The top tray of a cantilever sewing box needs its right-hand long wall. Measure from the middle of the lower edge, x positive toward the tray's outer end. The wall is 169 x 55 mm and 8 mm thick, to suit its corner joints and pivots.

- End walls: 8 mm thick, four fingers each, 5.3 mm high, centred 8.1, 18.9, 29.7 and 40.5 mm up.
- Bottom: 160 x 191 x 3 mm with 3.5 mm corners, fitted last, within the lower edge; the tray is 200 mm wide outside.
- Link pivots: 4 mm barrels pressed in at (-37.9, 22.5) and (13.3, 31.7); up to 110 N each, from 2 mm links that run 0.5 mm off the wall.
- Divider: 3 mm thick at x = -25, from 3.3 to 46 mm up, reaching 2.5 mm past the wall's inner face.
- Lid pin: 3 mm, driven in from outside and sunk 1 mm, at (69.75, 50.5). It must stay tight under 290 N, mostly lengthwise. The lid starts 0.75 mm from the wall's inner face, and the pin reaches 22 mm into its 3.2 mm bore.

Yearly need: 6,000, for heated rooms.

The lid pin is the hard case. It bears on 7 mm of wall, so the mean is 290/(3 x 7) = 14 MPa. Beech with its grain lengthwise meets that load along its strong direction, where it crushes at about 50 MPa. But the lid loads the pin 0.75 mm clear of the wall, 4.25 mm from the middle of the seat. If the wall alone kept the pin straight, the inner edge would see 290/(3 x 7) x (1 + 6 x 4.25/7) = 64 MPa and crush. The lid must share that moment: its bore, with 0.2 mm of play over 22 mm, stops the pin's tilt at about half a degree. Whether the seat then stays tight is not shown, so load a pinned lid to 290 N on each pin before the walls are made in number. The bore is 2.9 mm for a tight pin, and goes right through because the pin is driven from outside. Above it 3 mm of wood remains to the rim.

The divider stands in a housing 3.5 mm wide and 3 mm deep, which leaves 5 mm of wall. The housing is open at the lower edge, so the divider slides in before the bottom closes the tray.

Two 3.9 mm bores grip the pivot barrels; 110/(4 x 8) is 3.4 MPa on average. The link pulls 1.5 mm outside the wall, 5.5 mm from the middle of the bore, which makes 110/(4 x 8) x (1 + 6 x 5.5/8) = 18 MPa at the outer edge. Beech bears that under so thin a barrel. The ends have four 5.5 mm notches. The rebate for the bottom, 4 mm wide and 3.3 mm deep, stops 4 mm short of each end to stay out of sight.

The wall is sawn, rebated and fingered on edge, then housed and drilled flat.

The part in CadQuery (millimetres):

```python
"""Top side right."""

from math import cos, radians, sin
import cadquery as cq

box_l = 340
box_z = 295
base_h, tray_h, tray_l = 63, 55, 169
wall_t, wall_r = 8, 1
finger, finger_slot = 5.4, 5.5
tray_slots = 4
ply_t, ply_play = 3, 0.5  # plywood bottoms and dividers
rebate_w, rebate_h, rebate_r = 4, 3.3, 3.5  # the bottoms lie just within the walls' lower edges
middle_z = box_z + base_h
top_z = middle_z + tray_h
tray_x = (box_l - tray_l) / 2
lid_t, lid_proud, lid_gap = 9, 0.5, 0.75
lid_l = tray_l - 2 * (wall_t + lid_gap)
lid_seat = tray_h + lid_proud - lid_t
pin_seat = 2.9
lid_tail, pin_drop = 6, 5  # from heel and top face to the pins; the round heel keeps out of the contents
pin_x, pin_z = lid_tail - lid_l / 2, lid_seat + lid_t - pin_drop
divider_x, housing_depth, housing_w = 25, 3, ply_t + ply_play  # a divider in each top tray
link_pitch, link_angle = 70, 43  # the back has the same links as the front
pivot_x, pivot_z = 150, 45  # foot of the long link, from the middle of the base's lower edge
upper_offset = 57
bush_seat = 3.9
run, rise = link_pitch * cos(radians(link_angle)), link_pitch * sin(radians(link_angle))
long_pivots = [(i * run - pivot_x, box_z + pivot_z + i * rise) for i in range(3)]
upper_pivots = [(x, z + upper_offset) for x, z in long_pivots[:2]]
top_pivots = [long_pivots[2], upper_pivots[1]]


def side_notches(slots):
    """Lower and upper edge of each gap between the fingers of a side wall."""
    middles = [(2 * i + 1.5) * finger for i in range(slots)]
    return [(z - finger_slot / 2, z + finger_slot / 2) for z in middles]


def on_wall(pivots, x0, z0):
    """Pivots, measured from the middle of a wall's lower edge."""
    return [(x - x0, z - z0) for x, z in pivots]


top_holes = on_wall(top_pivots, -tray_x, top_z)


def wall(length, height, notches, pivots=()):
    """A finger-jointed wall with a rebate for the bottom; its outer face is y = 0."""
    part = (
        cq.Workplane("YZ")
        .rect(wall_t, height, centered=False)
        .extrude(length / 2, both=True)
        .edges("|X")
        .fillet(wall_r)
    )
    for low, high in notches:
        part = part.cut(
            cq.Workplane("XZ")
            .pushPoints([(-length / 2, (low + high) / 2), (length / 2, (low + high) / 2)])
            .rect(2 * wall_t, high - low)
            .extrude(-wall_t)
        )
    rebate = (
        cq.Workplane("XY")
        .center(0, 2 * wall_t - rebate_w)
        .rect(length - 2 * (wall_t - rebate_w), 2 * wall_t)
        .extrude(rebate_h)
        .edges("|Z")
        .fillet(rebate_r)
    )
    part = part.cut(rebate)
    if pivots:
        part = part.cut(
            cq.Workplane("XZ").pushPoints(pivots).circle(bush_seat / 2).extrude(-wall_t)
        )
    return part


hand = -1

housing = (
    cq.Workplane("XZ", origin=(0, wall_t, 0))
    .center(hand * divider_x, lid_seat / 2)
    .slot2D(lid_seat + housing_w, housing_w, 90)
    .extrude(housing_depth)
)
pin_hole = (
    cq.Workplane("XZ")
    .center(hand * pin_x, pin_z)
    .circle(pin_seat / 2)
    .extrude(-wall_t)
)

result = (
    wall(tray_l, tray_h, side_notches(tray_slots), [(hand * x, z) for x, z in top_holes])
    .cut(housing)
    .cut(pin_hole)
)
```
